The hinge pin of a snap hook's gate holds two sheet ears on either side of a steel flat and must leave them free to swing 56 degrees.

From the middle of the flat, which is 5.2 mm thick with a 2.8 mm hole, the ears' inner faces lie 2.7 mm to each side and their outer faces 3.61 mm. One ear has a 2.8 mm hole, the other a 1.9 mm hole; both ears are 6 mm across. The pin goes in from the side of the larger hole and is fastened for good, without adjustment. A thumb can load it with 100 N across its axis. It is used outdoors; 300,000 are needed a year.

The danger is a pin that squeezes the ears onto the flat when it is fastened. A stepped rivet prevents that. Its 2.7 mm shank is 6.31 mm long, exactly the near ear plus the gap, so it stops against the inside of the far ear. Only a 1.8 mm tail goes through, and its end is spread to a 2.9 mm head. The far ear is clamped between head and shoulder, on 2.9 mm² of bearing, while the flat keeps its 0.2 mm of play.

The first head is 3.6 mm across and 0.9 mm high, a low dome that covers the 2.8 mm hole and stays well inside the ear.

Cold-heading steel C10C is soft enough to spread. The rivet is headed from wire and zinc-plated before it is set. Half the thumb's force on the tail gives 50 N / 2.5 mm² = 20 MPa in shear.

CAD program (CadQuery, mm):

```python
"""Rivet. With a tail's length: the rivet before it is set."""

import math

import cadquery as cq

GATE_T = 0.91
GATE_GAP = 5.4
RIVET_HEAD_D, RIVET_HEAD_RIM, RIVET_HEAD_H = 3.6, 0.3, 0.9
RIVET_D, TAIL_D, TAIL_HEAD_D = 2.7, 1.8, 2.9
GATE_W = GATE_GAP + 2 * GATE_T


def dome(d, rim, height):
    """A riveted head that stands on the XY plane."""
    rise = height - rim
    radius = ((d / 2) ** 2 + rise**2) / (2 * rise)
    half = math.asin(d / 2 / radius) / 2
    middle = (radius * math.sin(half), height - radius * (1 - math.cos(half)))
    return (
        cq.Workplane("XZ")
        .lineTo(d / 2, 0)
        .lineTo(d / 2, rim)
        .threePointArc(middle, (0, height))
        .close()
        .revolve(360, (0, 0, 0), (0, 1, 0))
    )


tail = None

rivet = (
    cq.Workplane("XY", origin=(0, 0, GATE_W / 2))
    .circle(RIVET_D / 2)
    .extrude(-(GATE_T + GATE_GAP))
    .union(dome(RIVET_HEAD_D, RIVET_HEAD_RIM, RIVET_HEAD_H).translate((0, 0, GATE_W / 2)))
    .union(
        cq.Workplane("XY", origin=(0, 0, -GATE_GAP / 2))
        .circle(TAIL_D / 2)
        .extrude(-(tail or GATE_T))
    )
)
if not tail:
    rivet = rivet.union(
        dome(TAIL_HEAD_D, RIVET_HEAD_RIM, RIVET_HEAD_H)
        .mirror("XY")
        .translate((0, 0, -GATE_W / 2))
    )

result = rivet
```
